An in-line connector joins a sensor's lead to its floor rope, and we need the body of its upper half. It covers the solder joints, gives fingers something to hold, and ties cable and socket together against a 50 N tug. Splashed indoors, 0 to 55 °C; 50,000 a year.

Datum: the plane where the two halves meet, measured up the cable. The bought socket goes up to 7, is 5.6 across, and has a collar 6.4 across from 2 to 4. A 3.7 cable follows on the same axis. Below the plane the socket's nose must stay bare. The other half of the connector is 10.4 across at the plane. The finished lead is threaded out of the sensor's housing from inside, socket first, so this body must pass a hole 10.5 across.

Four soldered joints between a socket and a cable are best buried, so the body is TPE moulded over both. There is nothing to assemble and no path for water from the cable side.

It is 10.2 across at the meeting plane, just under the other half and 0.3 under the housing's hole, and 13.3 long. The upper 6.3 mm hold the cable and cover the joints. The side is one arc that starts straight at the plane and narrows to 6.3 at the cable. The end is therefore thinner and bends a little with the lead.

The material closes round the socket's collar, which locks it against pull in both directions, with about 1.7 of cover over it. How the soft body holds at 50 N needs a pull test. The rims are rounded, by 0.3 at the plane and 0.7 at the cable.

The model, in OpenSCAD:

```openscad
// Socket barrel.

$fn = 96;

LEAD_D = 3.7;
SOCKET_BARREL = 13.3;
BARREL_D = 10.4;
BARREL_END = 6.3;
NOSE_D = 5.6;
SOCKET_L = 7;

eps = 0.01;

function arc_point(centre, r, angle) = centre + r * [cos(angle), sin(angle)];

module socket_barrel_form() {
    wide = [BARREL_D / 2 - 0.1, 0];
    narrow = [BARREL_END / 2, SOCKET_BARREL];
    // the side leaves the wide end parallel to the axis
    inset = wide[0] - narrow[0];
    radius = (inset^2 + SOCKET_BARREL^2) / (2 * inset);
    middle = wide[0] - radius;
    steps = 32;

    low_r = 0.3;
    high_r = 0.7;
    high_z = SOCKET_BARREL - high_r;

    // angles at which the roundings meet the side
    low_angle = asin(low_r / (radius - low_r));
    high_angle = asin(high_z / (radius - high_r));

    low_centre = arc_point([middle, 0], radius - low_r, low_angle);
    high_centre = arc_point([middle, 0], radius - high_r, high_angle);

    rotate_extrude()
        polygon(concat(
            [[0, 0]],
            [for (i = [0:steps])
                arc_point(low_centre, low_r, -90 + (low_angle + 90) * i / steps)],
            [for (i = [1:steps - 1])
                arc_point([middle, 0], radius, low_angle + (high_angle - low_angle) * i / steps)],
            [for (i = [0:steps])
                arc_point(high_centre, high_r, high_angle + (90 - high_angle) * i / steps)],
            [[0, SOCKET_BARREL]]
        ));
}

// Four-pole socket: a collar for the barrel.
module socket_insert() {
    translate([0, 0, -eps])
        cylinder(d = NOSE_D, h = SOCKET_L + eps);
    // collar
    translate([0, 0, 2])
        cylinder(r = NOSE_D / 2 + 0.4, h = 2);
}

module lead() {
    cylinder(d = LEAD_D, h = SOCKET_BARREL + 1);
}

difference() {
    socket_barrel_form();
    socket_insert();
    lead();
}
```
